A blade support on a drone's arm swings by hand from upright to hanging and has to stop at both ends. It turns on a 63.5 tube and must not wander along it. On each end face it has a tooth 3 long and 24 degrees wide, between radii of 31.95 and 35.3. The tooth points up when the support is parked and down for flight, and passes by the same side of the tube each time. We want one stop piece for both ends of the support, 0.3 clear of its face: 480 a year. Someone may push the support against its stop with 50 N, 140 from the tube's axis. It stays outdoors.

To swing 180 degrees, a 24 degree tooth needs a gap of 204 degrees. So the piece is a ring whose first 3 mm are cut away over 204 degrees; the 156 degrees left form both stops. Another 6 mm of full ring behind them give it a bonding surface and keep the support from sliding.

A push of 50 N at 140 is 7 N m. At the tooth's mean radius of 33.6 that is 208 N, shared by two collars. The tooth reaches 2.7 into the recess, so over a contact of 2.7 x 3.35 mm each sees about 11.5 MPa, which PA12 takes without trouble.

The bore is 63.9, which leaves 0.2 all round for glue; a screw would need a lug and a hole in the tube. The gap is symmetrical about the side where the tooth passes, so the same piece, turned round, fits the other end. It is printed from PA12 powder and needs no tool.

CAD program (CadQuery, mm):

```python
"""Holder collar. Bonded to the tube on each side of a holder, whose tooth runs in its cut-out from upright to hanging."""

import math
import cadquery as cq

TUBE_SEAT, CLAMP_SEAT = 63.9, 63.6  # bores that take an arm tube: bonded, with room for its tolerance and the glue; slit and clamped
RING_R = CLAMP_SEAT / 2 + 3.5
HOLDER_SWING, TOOTH_ARC, TOOTH_L, COLLAR_W = 180, 24, 3, 9   # for flight a holder is swung down under its arm, between two collars


def sin(angle):
    return math.sin(math.radians(angle))


def cos(angle):
    return math.cos(math.radians(angle))


def polar(r, angle):
    return r * cos(angle), r * sin(angle)


def ring_sector(x, start, end, length):
    """A piece of a ring round the arm tube, from x on, between two angles from its +y side."""
    middle = (start + end) / 2
    return (
        cq.Workplane("YZ", origin=(x, 0, 0))
        .moveTo(*polar(RING_R, start))
        .threePointArc(polar(RING_R, middle), polar(RING_R, end))
        .lineTo(*polar(TUBE_SEAT / 2, end))
        .threePointArc(polar(TUBE_SEAT / 2, middle), polar(TUBE_SEAT / 2, start))
        .close()
        .extrude(length)
    )


half = (HOLDER_SWING + TOOTH_ARC) / 2
collar = (
    cq.Workplane("YZ", origin=(TOOTH_L, 0, 0))
    .circle(RING_R)
    .circle(TUBE_SEAT / 2)
    .extrude(COLLAR_W - TOOTH_L)
    .union(ring_sector(0, half, 360 - half, TOOTH_L), clean=False)
)

result = collar
```
